The robot's hand extends by 150 mm: an anodised box tube slides out of a larger one. Design the bearing at the outer tube's mouth.

- Outer tube: 91 x 94 outside, 78 x 82 inside.
- Sliding tube: 73 x 77, faced on all four sides, with corners rounded by about 6.
- When the hand is drawn in, a plate welded to the sliding tube's end, round its outside, stops 8 mm in front of the mouth.
- A second bearing rides on the sliding tube's tail. At full stroke its rear edge is 75 behind the mouth, so any length gained in front steadies the hand.

With 11 kg in the fingers, this bearing takes about 750 N at full stroke. It moves at 10 mm/s, in dust and rain, between frost and summer sun. Play shows at the fingertips several times over, so keep it near 0.1 mm. Make 100 a year.

Play of 0.1 rules out most plastics. A loose acetal frame 77 wide would change by 77 × 87e-6 × 40 = 0.27 mm against the aluminium over 40 K. Graphited phenolic laminate expands nearly as aluminium does, and it runs dry, so no grease holds grit. I mill it from plate to suit each batch of tube.

The bore is 73.1 x 77.1. Twenty millimetres sit in the outer tube with 0.3 of room, which epoxy fills, so the tube's rough inside doesn't set the fit. Four 3.2 holes take set screws as keepers.

A flange 7 thick fills the space before the stop plate and leaves 1 mm. With a sharp bore it would strike the plate's weld: a fillet as thick as the sliding tube's wall, 3 mm, would reach 2 mm into the flange. So the bore's front edge has a chamfer of 3 x 45° all round, which clears the fillet by 0.7. The flange then carries the bearing edge forward by 4, to 79 from the other bush's far edge. The walls are only 2.3 thick, but they are backed by the tube, and 750 N over the 24 x 77 that the chamfer leaves is 0.4 MPa.

The part in build123d (millimetres):

```python
"""Wrist guide."""

from typing import NamedTuple
from build123d import *

Y = Vector(0, 1, 0)
TUBE_R = 3
WRIST_TUBE = (91, 95, 6.5)  # as extruded; the 95 is then milled to 94, so the flange stands 0.5 proud on those two sides
SLIDE_TUBE = (73, 77, 3)
GUIDE = 20
SEAT_PLAY = 0.3
KEEPER_TIP = 1.5
WRIST_GUIDE_PLAY = 0.1
WRIST_GUIDE_FLANGE = 7


class Screws(NamedTuple):
    """A set of like screws. grip: from the head's seat to the tapped piece. seats: a place for each, z pointing out."""
    head: str
    d: int
    length: int
    grip: float
    seats: list


def facing(way, points):
    return [Plane(tuple(p), z_dir=way).location for p in points]


def pair(half, middle=0):
    return middle - half, middle + half


def keeper_screws(tube, z, top):
    """Set screws in two walls of a box tube, which stand out of them into a bush."""
    rows = pair(22) if tube[0] > 60 else [0]
    return Screws("Set", 3, 4, 0, [seat for side in pair(1) for seat in facing(Y * side, [(x, side * top, z) for x in rows])])


def guide_keepers(tube):
    return keeper_screws(tube, 5 - GUIDE, tube[1] / 2 - tube[2] - KEEPER_TIP + 4)


def rect(xs, ys, r=0):
    with BuildSketch() as sketch:
        with Locations((sum(xs) / 2, sum(ys) / 2)):
            size = abs(xs[1] - xs[0]), abs(ys[1] - ys[0])
            RectangleRounded(*size, r) if r else Rectangle(*size)
    return sketch.sketch


def pad(sketch, start, end, plane=Plane.XY, mode=Mode.ADD):
    """Extrudes a sketch between two heights over a plane."""
    extrude(plane.offset(min(start, end)) * sketch, abs(end - start), dir=plane.z_dir, mode=mode)


def pocket(sketch, start, end, plane=Plane.XY):
    pad(sketch, start, end, plane, Mode.SUBTRACT)


def half_section(corners):
    """The half section through (diameter, z), or (diameter, z, chamfer) at a broken corner."""
    points, line = [Vector(c[0] / 2, 0, c[1]) for c in corners], []
    for k, (p, corner) in enumerate(zip(points, corners)):
        line += [p + (q - p).normalized() * corner[2] for q in (points[k - 1], points[(k + 1) % len(points)])] if len(corner) > 2 else [p]
    return Face(Wire.make_polygon(line))


def turned(*corners, at=(Location(),), mode=Mode.ADD):
    """Revolves a half section about z, at each place."""
    body = Solid.revolve(half_section(corners), 360, Axis.Z)
    add([place * body for place in at], mode=mode)


def bore(*corners, at=(Location(),)):
    turned((0, corners[0][1]), *corners, (0, corners[-1][1]), at=at, mode=Mode.SUBTRACT)


def keeper_holes(screws, frame=Location(), play=0):
    """Tapped through a tube's wall, or with play through a bush."""
    bore((screws.d + play, 6), (screws.d + play, -6), at=[frame * seat for seat in screws.seats])


outer = WRIST_TUBE
inner = SLIDE_TUBE
play = WRIST_GUIDE_PLAY
flange = WRIST_GUIDE_FLANGE
corner = TUBE_R + 0.3

with BuildPart() as part:
    pad(rect(*(pair((side - SEAT_PLAY) / 2 - outer[2]) for side in outer[:2]), 2), -GUIDE, 0)
    pad(rect(*(pair(side / 2) for side in outer[:2]), TUBE_R), 0, flange)
    pocket(rect(*(pair((side + play) / 2) for side in inner[:2]), corner), -GUIDE, flange)
    chamfer(part.faces().sort_by(Axis.Z)[-1].inner_wires()[0].edges(), inner[2])  # clears the stop plate's weld, which is as thick as the sliding tube's wall
    keeper_holes(guide_keepers(outer), play=0.2)

result = part.part
```
